Three planet gears of a robot joint each need an axle. Depths run rearward from the carrier's floor, on which the gear set sits.

1. Carrier: 12 mm bore in aluminium, from -10.5 to 0 mm, with a 0.3 mm chamfer at the floor.
2. The planet runs on a needle cage for a 14 mm shaft, 13 mm long, between two 0.5 mm washers with 14.1 mm holes, at 0 and 13.5 mm. The needles roll directly on this part.
3. Back plate: 8 mm bore, from 14 to 18 mm. It is fitted last, over all three axles, and must seat on the carrier.
4. Another carrier turns from 18.5 mm.
5. Peak load: 4,110 N, square to the axis, centred at 7 mm.
6. The grease-filled gear room must breathe through this part, to a porous disc in front of the carrier's bore.
7. 1,500 a year.

Needles on the surface ask for a hard, ground raceway, so I take 100Cr6, turn it, harden it through and grind it to 13.99 mm. The front end is 12.04 mm, a 0.04 mm press, up to a shoulder on the carrier's floor. The tail is 7.97 mm and slides into the back plate. The raceway ends at 13.9 mm, so the plate meets the carrier and not the pin.

A 9 mm bore from the front and a 3 mm hole through the tail let air pass. The bore takes about a third of the bending strength at the floor, which hardened 100Cr6 can spare: even if the back plate carried nothing, the bending at the floor is 4,110 × 7 / 116 mm³ = 250 MPa. With half the load, the tail sees 2,055 N / 31 mm² = 66 MPa of shear at its weakest section. That section is a half-round groove of 0.5 mm radius at the tail's root, which avoids a sharp corner in the quench and gives the grinding wheel room.

The front shoulder has no such groove, which would thin the pin just where the bending is greatest. A sharp corner there could start a crack, in the quench or under load, so the corner with the 12.04 mm end has a 0.2 mm radius, turned before hardening and kept in grinding; the 0.3 mm chamfer on the carrier's bore clears it.

The part in build123d (millimetres):

```python
"""Output pin.

Stations run rearward from the joint's front face; the carrier's floor is at station 13.
The solid has z = 0 at its front end, 10.5 mm in front of that floor, and z points forward.
"""

from collections import namedtuple
from math import radians, tan
from build123d import *

Turned = namedtuple("Turned", "front outside inside chamfers grooves", defaults=((), {}, ()))
Holes = namedtuple("Holes", "name places station way d depth mouth tap reamed counterbore", defaults=(0, None, False, None))
EDGE = 0.3
PRESS = 0.04
NEEDLE_PLAY, PIN_PLAY = 0.01, 0.03
PIN_SHORT = 0.1  # a back plate seats on its carrier's posts, clear of the pins' shoulders
DRILL_POINT = 118
REAM_STOCK, REAM_SHORT = 0.2, 0.7
PLUG_THICK = 2
CARRIER_FACE = 0.5
OUT_FLOOR, OUT_POSTS, OUT_PLATE_REAR = 13, 27, 31
OUT_NEEDLES = (14, 18, 13)
OUT_PIN_END = 12
OUT_PIN_TAIL = 8
TAIL_RELIEF = 0.5  # a half-round groove at the root of the output pin's tail, for the quench and the wheel
FRONT_FILLET = 0.2  # in the front shoulder's corner, turned before hardening and kept in grinding; the carrier bore's chamfer clears it
OUT_PIN = Turned(CARRIER_FACE + PLUG_THICK,
                 [(OUT_PIN_END + PRESS, OUT_FLOOR), (OUT_NEEDLES[0] - NEEDLE_PLAY, OUT_POSTS - PIN_SHORT), (OUT_PIN_TAIL - PIN_PLAY, OUT_PLATE_REAR - 0.2)])
OUT_PIN_HOLES = [Holes("bore", [(0, 0)], OUT_PIN.front, 1, 9, 20, 9.6), Holes("vent", [(0, 0)], OUT_PLATE_REAR - 0.2, -1, 3, 8.5, 3.6)]
OUT_PIN_RELIEF = (OUT_PIN_TAIL - PIN_PLAY - 2 * TAIL_RELIEF, OUT_POSTS - PIN_SHORT + TAIL_RELIEF, TAIL_RELIEF)  # root diameter, station, radius


def rear_of(body):
    return body.outside[-1][1]


def contour(body, side):
    """(radius, z) along the outside (side 1) or the inside (side -1), front to rear, with the standing edges chamfered."""
    steps = body.outside if side > 0 else body.inside
    if not steps:
        return [(0, 0), (0, body.front - rear_of(body))]
    points, start = [], body.front
    for k, (d, end) in enumerate(steps):
        for station, neighbour, way in ((start, k - 1, 1), (end, k + 1, -1)):
            rise = side * (d - steps[neighbour][0]) / 2 if 0 <= neighbour < len(steps) else 1
            size = body.chamfers.get((d, station), min(EDGE, round(rise / 4, 1), round((end - start) / 3, 1)))
            across, along = size if isinstance(size, tuple) else (size, size)
            z = body.front - station
            points += [(d / 2 - side * across, z), (d / 2, z - way * along)][::way] if across > 0 else [(d / 2, z)]
        start = end
    return list(dict.fromkeys((round(r, 6), round(z, 6)) for r, z in points))


def half_section(points):
    with BuildSketch(Plane.XZ) as section:
        with BuildLine():
            Polyline(*points, close=True)
        make_face()
    return section.sketch


def turn(body, behind=0):
    revolve(half_section([(r, z - behind) for r, z in contour(body, 1) + contour(body, -1)[::-1]]), Axis.Z)
    for d, station, width, where in body.grooves:
        z, to = body.front - station, d / 2 + (1.5 if where == "out" else -1.5)
        revolve(half_section([(d / 2, z), (to, z), (to, z - width), (d / 2, z - width)]), Axis.Z, mode=Mode.SUBTRACT)


def hole_shape(holes):
    """What one hole takes away, from z = 0 downward."""
    steps = [(holes.d, holes.depth)]
    if holes.reamed:
        steps.append((holes.d - REAM_STOCK, holes.depth + REAM_SHORT))
    steps = [step for step in (holes.counterbore, holes.tap) if step] + steps
    points, depth = [(0, 0)], 0
    if holes.mouth:
        points.append((holes.mouth / 2, 0))
        depth = (holes.mouth - steps[0][0]) / 2
    for d, to in steps:
        points += [(d / 2, -depth), (d / 2, -to)]
        depth = to
    with BuildPart() as shape:
        revolve(half_section(points + [(0, -depth - steps[-1][0] / 2 / tan(radians(DRILL_POINT / 2)))]), Axis.Z)
    return shape.part


def drill(body, sets):
    cuts = []
    for holes in sets:
        shape = hole_shape(holes)
        cuts += [Location((x, y, body.front - holes.station), (0 if holes.way > 0 else 180, 0, 0)) * shape for x, y in holes.places]
    add(cuts, mode=Mode.SUBTRACT)


root, station, radius = OUT_PIN_RELIEF
with BuildPart() as pin:
    turn(OUT_PIN)
    fillet(pin.edges().sort_by_distance((0, (OUT_PIN_END + PRESS) / 2, OUT_PIN.front - OUT_FLOOR))[0], FRONT_FILLET)
    with Locations((0, 0, OUT_PIN.front - station)):
        Torus(root / 2 + radius, radius, mode=Mode.SUBTRACT)
    drill(OUT_PIN, OUT_PIN_HOLES)

result = pin.part
```
